A laboratory mixer shakes the feet of its tubes while a padded lid holds their tops still. This part is the lid's rigid plate. Datum: its centre, mm.
- Underneath it backs a foam pad, 199 x 299, over its whole area.
- Two aluminium collars slide on fixed posts at (-67, -171) and (67, 171) and must be rigidly joined to the plate. Each has a 33 mm neck that comes up through it and a 40 mm shoulder against its underside.
- The tubes may push the plate up with 200 N in all. It may bow by 2 at most between the collars.
- One person lifts it by the edge and swings it aside at every loading. At most 1.2 kg without pad and collars.
- Wiped with detergent and 70% ethanol.
- 600 a year; no money for a mould.

Stiffness decides the thickness. The collars are 367 mm apart, and 200 N spread between them bow a 5 mm aluminium plate by about 5 x 200 x 367³ / (384 x 70,000 x 2,125) = 0.9 mm. At 3 mm thick it would bow about 4 mm, twice what is allowed.

Aluminium keeps it near 0.9 kg; steel of this size would weigh almost three times as much. The alloy is 5052, which welds well, so the collars can be welded in.

The outline is laser-cut. A 204 x 306 mm rectangle covers the foam, and straight edges lead from it to a round of 23 mm radius about each post. The rounds leave 2.5 mm of flat outside the collar's shoulder for the weld. The 33.2 mm holes locate the necks with 0.1 mm of play all round.

Hands carry the plate by its rim, so the rim is chamfered by 0.5 mm on both faces. It is powder coated after welding.

The model, in CadQuery:

```python
"""Closing plate."""

from math import atan2
import cadquery as cq


def four(x, y, at=(0, 0)):
    return [(at[0] + i * x, at[1] + j * y) for j in (-1, 1) for i in (-1, 1)]


POSTS = [(-67, -171), (67, 171)]
PLATE_W = 204
PLATE_L = 306
PLATE_T = 5
PLATE_R = 5
PLATE_END_R = 23
NECK_D = 33
EDGE = 0.5
NECK_HOLE = NECK_D + 0.2


def plate_blank():
    rounds = [(c, PLATE_R) for c in four(PLATE_W / 2 - PLATE_R, PLATE_L / 2 - PLATE_R)] + [(c, PLATE_END_R) for c in POSTS]
    rounds.sort(key=lambda round_: atan2(round_[0][1], round_[0][0]))
    tangents = []
    for (a, ra), (b, rb) in zip(rounds, rounds[1:] + rounds[:1]):
        run = cq.Vector(b) - cq.Vector(a)
        lean = (ra - rb) / run.Length
        along = run.normalized()
        out = along * lean + cq.Vector(along.y, -along.x) * (1 - lean ** 2) ** 0.5
        tangents += [cq.Vector(a) + out * ra, cq.Vector(b) + out * rb]

    blank = cq.Workplane("XY").moveTo(tangents[-1].x, tangents[-1].y)
    for k, (c, r) in enumerate(rounds):
        center = cq.Vector(c)
        start, end = tangents[2 * k - 1], tangents[2 * k]
        middle = center + ((start - center) + (end - center)).normalized() * r
        blank = (
            blank
            .threePointArc((middle.x, middle.y), (end.x, end.y))
            .lineTo(tangents[2 * k + 1].x, tangents[2 * k + 1].y)
        )
    return blank.close()


plate = (
    plate_blank()
    .extrude(PLATE_T)
    .faces("|Z").edges().chamfer(EDGE)
    .faces(">Z").workplane(origin=(0, 0, PLATE_T))
    .pushPoints(POSTS)
    .hole(NECK_HOLE)
)

result = plate
```
